- The inner half of a drone arm's fold; the outer arm swings 90° down from it.
- Datum: the tube's axis in the joint's face, X outward.
- Inner arm: carbon tube, 40 mm outside, ending at X -6 mm, with a 4.5 mm level cross hole at X -47 mm.
- Hinge pin: 6 mm, level, at X 0, 35 mm below the axis. Its full shank is 24.5 mm long under the head; a nut draws on the far side.
- Outer half: a 12 mm tongue with a friction washer each side, 1.3 mm thick when squeezed. Its heel, 10.5 mm from the pin, needs a stop at 90°.
- Latch: 11.8 mm wide. It hooks over a 4 mm dowel at X -7 mm, 31 mm above the axis.
- Leads in a 12.5 mm sleeve pass through.
- Load: 104 N m pressing the faces shut; up to 580 N on the dowel when the standing arm is pulled down by a blade's tip.
- Wet and dusty; 1,200 a year.

Thrust shuts the joint, so the fork needs a broad face above and strong ears below. If the pressure centres on the tube's axis, the pin pulls with 104 / 0.035 = 3.0 kN, half on each ear. The lug is 26 mm wide and its slot 14.6 mm, which leaves 5.7 mm ears. In the far ear only 4.2 mm of full shank bears: 1,490 / (4.2 x 6) = 59 MPa, which 6061-T6 takes easily. Because the shank ends inside that ear, the nut can squeeze the washers.

The slot's roof is 24.5 mm below the axis, exactly where the heel lands at 90°, so the stop costs no extra piece. A 12.2 mm slot on top admits the latch, and its dowel is pressed across it.

The sleeve is 46 mm across and 58 mm long, bored 40.1 mm for bonding, with flats for the cross bolt. A 36 mm opening, chamfered 1.5 mm at the joint's face only, passes the leads. The piece is milled in three set-ups; both slots are open-ended, so a side-and-face cutter makes them.

The model, in CadQuery:

```python
"""Fold fork. The inner half: it carries the fork of the hinge and the catch."""

import cadquery as cq

CLEAR = {3: 3.4, 4: 4.5, 5: 5.5}
LEAD_IN = 0.5
SLEEVE_D, SLEEVE_L, SLEEVE_BORE, SLEEVE_FLOOR, SLEEVE_WAY = 46, 58, 40.1, 6, 36
HEAD_D = 48
HEAD_IN = 14
LUG_W = 26
LUG_BLEND = 6.5
FORK_W, FORK_PLAY, FORK_ROOT, WAY_CHAMFER = 12.2, 0.2, 24.5, 1.5
FRICTION_T = 1.5
FRICTION_SQUEEZE = 0.2
TONGUE_W = FORK_W - FORK_PLAY
HINGE_W = TONGUE_W + 2 * (FRICTION_T - FRICTION_SQUEEZE)
FOLD_PIN_Z = -35
FOLD_PIN_D = 6
LUG_BOTTOM, LUG_TOP, EAR = -48, 42, 8
CROSS_X, CROSS_FLAT = 47, 22
CATCH_X = -7
LATCH_Z = 31
DOWEL_HOLE = 3.98


def block(x, y, z):
    """A box between two values on each axis."""
    return cq.Workplane("XY", origin=(min(x), min(y), min(z))).box(
        abs(x[1] - x[0]), abs(y[1] - y[0]), abs(z[1] - z[0]), centered=False
    )


def fold_head():
    """A fold half's head: a disc, with the latch's lug above and the hinge's below."""
    return (
        cq.Workplane("YZ", origin=(-HEAD_IN, 0, 0))
        .circle(HEAD_D / 2)
        .extrude(2 * HEAD_IN)
        .union(block((-HEAD_IN, HEAD_IN), (-LUG_W / 2, LUG_W / 2), (LUG_BOTTOM, LUG_TOP)))
        .edges("|X")
        .filter(lambda e: abs(abs(e.Center().y) - LUG_W / 2) < 0.01 and abs(e.Center().z) < HEAD_D / 2)
        .fillet(LUG_BLEND)
    )


FORK_SIDE = [(-HEAD_IN, -28), (-6, LUG_BOTTOM), (3, LUG_BOTTOM), (EAR, LUG_BOTTOM + 4), (EAR, FOLD_PIN_Z + 3), (3, FOLD_PIN_Z + EAR), (0, FOLD_PIN_Z + EAR),
             (0, LUG_TOP), (-9, LUG_TOP), (-HEAD_IN, LUG_TOP - 6)]

side_profile = cq.Workplane("XZ", origin=(0, HEAD_D, 0)).polyline(FORK_SIDE).close().extrude(2 * HEAD_D)

# A round sleeve with a flat for a cross bolt's head on one side, and for its nut on the other
sleeve = (
    cq.Workplane("YZ", origin=(-SLEEVE_L, 0, 0))
    .circle(SLEEVE_D / 2)
    .extrude(SLEEVE_L)
    .intersect(block((-SLEEVE_L - 1, 1), (-CROSS_FLAT, CROSS_FLAT), (-SLEEVE_D, SLEEVE_D)))
)

# The tube's bore and the way through the floor, each with a lead-in at its mouth
bore = (
    cq.Workplane("XY")
    .polyline([
        (0, 0),
        (0, SLEEVE_WAY / 2 + WAY_CHAMFER),
        (-WAY_CHAMFER, SLEEVE_WAY / 2),
        (-SLEEVE_FLOOR, SLEEVE_WAY / 2),
        (-SLEEVE_FLOOR, SLEEVE_BORE / 2),
        (-SLEEVE_L + LEAD_IN, SLEEVE_BORE / 2),
        (-SLEEVE_L, SLEEVE_BORE / 2 + LEAD_IN),
        (-SLEEVE_L, 0),
    ])
    .close()
    .revolve(360, (0, 0, 0), (1, 0, 0))
)

# Cross bolt, hinge pin and catch dowel
holes = (
    cq.Workplane("XZ", origin=(0, HEAD_D / 2, 0))
    .moveTo(-CROSS_X, 0).circle(CLEAR[4] / 2)
    .moveTo(0, FOLD_PIN_Z).circle(FOLD_PIN_D / 2)
    .moveTo(CATCH_X, LATCH_Z).circle(DOWEL_HOLE / 2)
    .extrude(HEAD_D)
)

fork = fold_head().intersect(side_profile).union(sleeve).cut(bore)
for side, width in ((-1, HINGE_W), (1, FORK_W)):
    fork = fork.cut(block((-HEAD_IN, HEAD_IN), (-width / 2, width / 2), (side * FORK_ROOT, side * SLEEVE_L)))

result = fork.cut(holes)
```
